Inside a robot's wrist, two drive shafts each pass their motion sideways, at equal speed, to a parallel pinion shaft 60 mm away. We want one gear that fits both pinion shafts.

Each pinion shaft is 20 mm k5 and stands 45 mm out of its bearing, with a 6 × 28 mm key halfway along. The gear must hold the bearing's inner ring, which is about 29 mm across; the outer ring starts at 38 mm.

The driving gears have 40 teeth of module 1.5, 12 mm wide. Measured from the bearing's face, one lies at 24 to 36 mm and the other at 9 to 21 mm. They slide into mesh endwise and unseen when the wrist is fitted.

Peak torque is 69 N m, reversing, in oil. Quantity: 3,000 a year, two per robot.

The two tooth positions mirror each other about the middle of the 45 mm shaft end: 24 mm and 9 mm on one shaft, 9 mm and 24 mm on the other. So one gear with a 24 mm hub on one side and a 9 mm hub on the other serves both, turned end for end. The key sits in the middle and fits either way.

Equal speed at 60 mm means 40 teeth of module 1.5. The peak tooth force is 69 / 0.030 = 2.3 kN, which bends a 12 mm face at 2,300 / (12 × 1.5 × 0.39) = 330 MPa. That calls for 42CrMo4 with hardened teeth. It is turned and hobbed, and the bore is shrunk on with about 0.03 mm to carry the torque.

The hubs are 33 mm across, so either end bears on the inner ring and clears the outer one. A 1.5 mm chamfer on both ends of the teeth helps them find their gaps.

The part in CadQuery (millimetres):

```python
"""Offset gear."""

import math
import cadquery as cq

LEAD_IN = 0.5
N7 = 0.02  # ISO 286: bearing housings, and keyed hubs that are shrunk on

SPUR_PLAY = 0.05  # times the module, in each mesh; only the teeth of these gears are hardened, so their bodies keep their size
# DIN 6885 A, of square section, with its depth in the shaft and in the hub: width, length, seat, way
LONG_KEY = (6, 28, 3.5, 2.8)
B_3204 = (20, 47, 20.6)
WRIST_SPUR_5 = (1.5, 40, -174, -162)  # module, teeth, start, end
TOOTH_CHAMFER = 1.5  # these teeth slide into mesh as the wrist goes on
WRIST_FLOOR = -138


def polar(radius, angle):
    return radius * math.cos(math.radians(angle)), radius * math.sin(math.radians(angle))


def flank(module, teeth, low, high, thinned):
    """Radius and half angle of a tooth from its root to its tip: a radial foot under the base circle, then the involute in two arcs."""
    pitch, pressure = module * teeth / 2, math.radians(20)
    base, root, tip = pitch * math.cos(pressure), pitch - low * module, pitch + high * module
    thick = (math.pi / 2 - thinned / module) / teeth + math.tan(pressure) - pressure
    last = math.sqrt((tip / base) ** 2 - 1)
    rolls = [last * k / 4 for k in range(5)]
    return [(root, math.degrees(thick))] + [(base * math.hypot(1, t), math.degrees(thick - t + math.atan(t))) for t in rolls]


def tip_of(gear):
    module, teeth, _, _ = gear
    return module * (teeth + 2)


def toothed(sketch, count, side):
    """The outline of a gear, with a tooth on +x."""
    step = 360 / count
    for k in range(count):
        up = [polar(r, k * step - a) for r, a in side]
        down = [polar(r, k * step + a) for r, a in side]
        sketch = sketch.lineTo(*up[0]) if k else sketch.moveTo(*up[0])
        sketch = (
            sketch.lineTo(*up[1])
            .threePointArc(up[2], up[3])
            .threePointArc(up[4], up[5])
            .lineTo(*down[5])
            .threePointArc(down[4], down[3])
            .threePointArc(down[2], down[1])
            .lineTo(*down[0])
        )
    return sketch.close()


def hobbed(gear):
    """The tooth gaps."""
    module, teeth, start, end = gear
    side = flank(module, teeth, 1.25, 1.1, module * SPUR_PLAY / 2)
    blank = cq.Workplane("XY", origin=(0, 0, start)).circle(tip_of(gear) / 2 + 1)
    return toothed(blank, teeth, side).extrude(end - start)


def keyway(key, diameter, start, end):
    width, _, _, way = key
    depth = diameter / 2 + way
    return cq.Workplane("XY", origin=(0, 0, start)).center(depth / 2, 0).rect(depth, width).extrude(end - start)


PINION_SEAT = B_3204[0]
PINION_END = 183
HUB = 33


def make_offset_gear():
    """Drawn as it sits where the teeth lie 24 to 36 mm from the bearing: the bearing's face is at z = -138, the shaft's end at z = -183.

    Turned end for end, it serves the other pinion shaft.
    """
    start, end = -PINION_END, WRIST_FLOOR
    _, _, teeth_start, teeth_end = WRIST_SPUR_5
    bore_d = PINION_SEAT - N7
    bore, hub, tip, c = bore_d / 2, HUB / 2, tip_of(WRIST_SPUR_5) / 2, TOOTH_CHAMFER
    outer = [
        (hub - c, start),
        (hub, start + c),
        (hub, teeth_start),
        (tip - c, teeth_start),
        (tip, teeth_start + c),
        (tip, teeth_end - c),
        (tip - c, teeth_end),
        (hub, teeth_end),
        (hub, end - c),
        (hub - c, end),
    ]
    inner = [
        (bore + LEAD_IN, end),
        (bore, end - LEAD_IN),
        (bore, start + LEAD_IN),
        (bore + LEAD_IN, start),
    ]
    # Its shrink fit carries the torque, and the key secures it.
    return (
        cq.Workplane("XZ")
        .polyline(outer + inner)
        .close()
        .revolve(360, (0, 0, 0), (0, 1, 0))
        .cut(keyway(LONG_KEY, bore_d, start, end))
        .cut(hobbed(WRIST_SPUR_5))
    )


result = make_offset_gear()
```
